We need the shaft on which a robot's forearm turns in the fork of its lower arm. Take the middle of the elbow as datum.

Two 32013 taper roller bearings (65 × 100 × 23) stand back to back, the backs of their cones 82 mm out on either side. From there a socket in each prong's stub goes 35 mm further. One socket is bored to 64.94 mm and keeps the shaft for good. The other is 65.00 mm, is slid on last, and has a 2 mm shim pack on its floor. An M16 tie screw runs from stub to stub through the shaft. During preloading the cones must be able to slide.

At full reach, with the lift's acceleration, the elbow carries 26 kN across the shaft, shared by both bearings; an emergency stop can double that. The shaft stands still in the fork. One per robot, 300 a year.

Sockets and shim give the length: 2 × (82 + 35) − 2 = 232 mm. One plain diameter of 64.98 mm serves all three fits. It presses into the tight socket with 0.04 mm of interference, and slides in the open socket and the cones with 0.02 mm of play. So it can be ground in one pass, with no shoulders.

A 24 mm bore leaves 4 mm round the tie screw, so a long drilled hole may wander a little. It costs only 2 % of the bending stiffness.

Each bearing brings 13 kN, about 29 mm from the middle of its socket. That makes 377 N m, and 377,000 / 26,500 mm³ = 14 MPa, or 28 in an emergency stop. Strength is no issue; the surface matters more, since the cones slide on it at assembly. Hence 42CrMo4, turned, tempered and ground, then blackened against rust. Chamfers of 1 mm lead it into sockets and cones.

The model, in CadQuery:

```python
"""Elbow shaft, along z from its end in the tight socket; the middle of the elbow lies at z = 117."""

import cadquery as cq

LEAD_IN = 1
SLIDING = 0.02  # comes off a journal on which an inner ring slides: g6
SHIM = 2  # the pack of shim rings on the open socket's floor, 1.4 to 2.8 thick, chosen at assembly to take the tie screw's force; another pack, between that stub and its cone, sets the preload
ELBOW_SHAFT = 65
ELBOW_JOURNAL = ELBOW_SHAFT - SLIDING
SHAFT_SOCKET = 35
ELBOW_CONE = 82
ELBOW_SHAFT_L = 2 * (ELBOW_CONE + SHAFT_SOCKET) - SHIM

result = (
    cq.Workplane("XY")
    .circle(ELBOW_JOURNAL / 2)
    .circle(24 / 2)
    .extrude(ELBOW_SHAFT_L)
    .edges("%CIRCLE")
    .chamfer(LEAD_IN)
)
```
